This piece joins a welding gun to a robot's wrist. It is screwed to the wrist first; the gun, hanging from a sling, is then set into it from the front.

Datum: the middle of the plane where the gun's two rails end, x toward the robot.
- Rails: 15 thick, 150 high, outer faces at y = ±88. Each has M10 threads at x = -16, z = 0 and ±51, and 8 mm dowel holes at z = ±25.5. The dowels are 36 long, 14 of that in the rail.
- Robot: ISO 9409-1-125-6-M10, with an 80 mm pilot, six M10 on 125 and one 10 mm pin at the top of that circle.
- Load: a 100 kg gun at 2 g, its centre of mass 500 in front of the datum.
- Room: 260 wide, 180 high, robot face no more than 40 behind the datum.
- 200 a year.

The load is 100 x 9.81 x 2 x 0.5 = 981 N m, and the gun must slip in while it hangs. I mill one piece from 6061 plate: a 28 mm back with two ears that reach 35 forward outside the rails. One piece avoids a joint at the corner where the moment turns.

The ears are 27 thick. If the four dowels take the whole moment, each carries 981 / (4 x 0.0255) = 9.6 kN, which is 55 MPa on the 22 mm of ear that it fills. Three screws a side clamp the ears to the rails.

The ears stand 0.05 clear of each rail, with a 1 mm chamfer at their mouths to lead the gun in. The robot's screws go in from the front, and their heads sink 11 deep so that they lie below the face that the rails butt on. The back carries the 80 mm spigot, 5 long, and a 50 mm hole through the middle.

CAD program (build123d, mm):

```python
"""Flange plate. Drawn about the middle of the face that the rails butt on."""

from collections import namedtuple
from math import cos, radians, sin, tan
from build123d import *

FORE = (-1, 0, 0)
AFT = (1, 0, 0)
COARSE = {3: 0.5, 4: 0.7, 5: 0.8, 6: 1, 8: 1.25, 10: 1.5, 12: 1.75}
LEAD_IN = 0.5
DOWEL_SEAT = 8.02  # F7: a dowel is pushed in here and set with retaining compound
FOOT = (Align.CENTER, Align.CENTER, Align.MIN)
Holes = namedtuple("Holes", "kind d at way depth through pitch cbore point lead_in", defaults=(False, None, None, 140, True))


def pitch_of(h):
    return h.pitch or COARSE[h.d]


def drilled(h):
    """Diameter and depth of the drill that starts a hole."""
    if h.kind == "tap":
        return round((h.d - pitch_of(h)) * 10 + 0.01) / 10, h.depth + 2 * pitch_of(h) * (not h.through)
    if h.kind == "ream":
        return round(h.d - 0.2, 1), h.depth + 1.5 * (not h.through)
    return h.d, h.depth


def cut_holes(table):
    """Cuts a table of holes into the part that is being built."""
    for h in table:
        d, depth = drilled(h)
        with Locations(*[Plane(p, z_dir=h.way) for p in h.at]):
            Cylinder(h.d / 2, h.depth, align=FOOT, mode=Mode.SUBTRACT)
            if h.cbore:
                Cylinder(h.cbore[0] / 2, h.cbore[1], align=FOOT, mode=Mode.SUBTRACT)
            if h.kind in ("ream", "bore") and h.lead_in:
                Cone(h.d / 2 + LEAD_IN, h.d / 2 - LEAD_IN, 2 * LEAD_IN, align=FOOT, mode=Mode.SUBTRACT)
            if h.kind in ("drill", "ream", "tap") and not h.through:
                Cylinder(d / 2, depth, align=FOOT, mode=Mode.SUBTRACT)
                with Locations((0, 0, depth)):
                    Cone(d / 2, 0, d / 2 / tan(radians(h.point / 2)), align=FOOT, mode=Mode.SUBTRACT)


def polar(radius, angles, centre=(0, 0)):
    return [(centre[0] + radius * cos(radians(a)), centre[1] + radius * sin(radians(a))) for a in angles]


def outline(corners):
    """A face through corners (x, y) or (x, y, radius)."""
    points = [Vector(*c[:2]) for c in corners]
    ends = []
    for k, (p, c) in enumerate(zip(points, corners)):
        back, on = (points[k - 1] - p).normalized(), (points[(k + 1) % len(points)] - p).normalized()
        run = c[2] / tan(radians(back.get_angle(on) / 2)) if len(c) > 2 else 0
        ends.append((p + back * run, p + on * run, -back))
    with BuildSketch() as face:
        with BuildLine():
            for k, (start, end, way) in enumerate(ends):
                Line(ends[k - 1][1], start)
                if start != end:
                    TangentArc(start, end, tangent=way)
        make_face()
    flat = face.face()
    return flat if flat.normal_at().Z > 0 else -flat


def block(xs, ys, zs, mode=Mode.ADD):
    """Adds a box between limits to the part that is being built."""
    with Locations([(xs[0], ys[0], zs[0])]):
        Box(xs[1] - xs[0], ys[1] - ys[0], zs[1] - zs[0], align=Align.MIN, mode=mode)


INNER, PLATE_T = 56, 12
OUTER = INNER + PLATE_T
DISC_T = 5
RAIL_T = 15
RAIL_L = 352
RAIL_FACE = OUTER + DISC_T + RAIL_T
EAR_X, EAR_BOLT_X, EAR_FACE, EAR_BEVEL = 317, 336, 115, (12, 19)
EAR_BOLTS, EAR_DOWELS = (-51, 0, 51), (-25.5, 25.5)
FLANGE_T, FLANGE_H = 28, 160
ISO_SPIGOT_D, ISO_SPIGOT_L, ISO_R = 79.97, 5, 62.5
EAR_INSIDE, EAR_LEAD_IN = RAIL_FACE + 0.05, 1  # 0.05 clear a side: insulating discs under the gun's rails are faced until the rails measure 176 over their outer faces
EAR_T = EAR_FACE - EAR_INSIDE
FLANGE_HOLES = [Holes("drill", 11, [(0, y, z) for y, z in polar(ISO_R, range(0, 360, 60))], AFT, FLANGE_T, True, cbore=(18, 11)),
                Holes("recess", 50, [(0, 0, 0)], AFT, FLANGE_T + ISO_SPIGOT_L, True),
                Holes("ream", 10, [(FLANGE_T, 0, ISO_R)], FORE, 12),
                *[Holes("drill", 11, [(EAR_BOLT_X - RAIL_L, s * EAR_FACE, z) for z in EAR_BOLTS], (0, -s, 0), EAR_T, True) for s in (1, -1)],
                *[Holes("ream", DOWEL_SEAT, [(EAR_BOLT_X - RAIL_L, s * EAR_FACE, z) for z in EAR_DOWELS], (0, -s, 0), EAR_T, True) for s in (1, -1)]]

front, top = EAR_X - RAIL_L, FLANGE_H / 2
side = [(front, top - EAR_BEVEL[1]), (front + EAR_BEVEL[0], top), (FLANGE_T, top), (FLANGE_T, -top), (front + EAR_BEVEL[0], -top), (front, EAR_BEVEL[1] - top)]
with BuildPart() as flange:
    extrude(Plane.XZ * outline(side), EAR_FACE, both=True)
    block((front, 0), (-EAR_INSIDE, EAR_INSIDE), (-top, top), Mode.SUBTRACT)
    chamfer([e for e in flange.edges().filter_by(Axis.Z).group_by(Axis.X)[0] if abs(e.center().Y) < EAR_FACE - 1], EAR_LEAD_IN)
    with Locations(Plane.YZ.offset(FLANGE_T)):
        Cylinder(ISO_SPIGOT_D / 2, ISO_SPIGOT_L, align=FOOT)
    chamfer(flange.faces().sort_by(Axis.X)[-1].edges(), LEAD_IN)
    cut_holes(FLANGE_HOLES)

result = flange.part
```
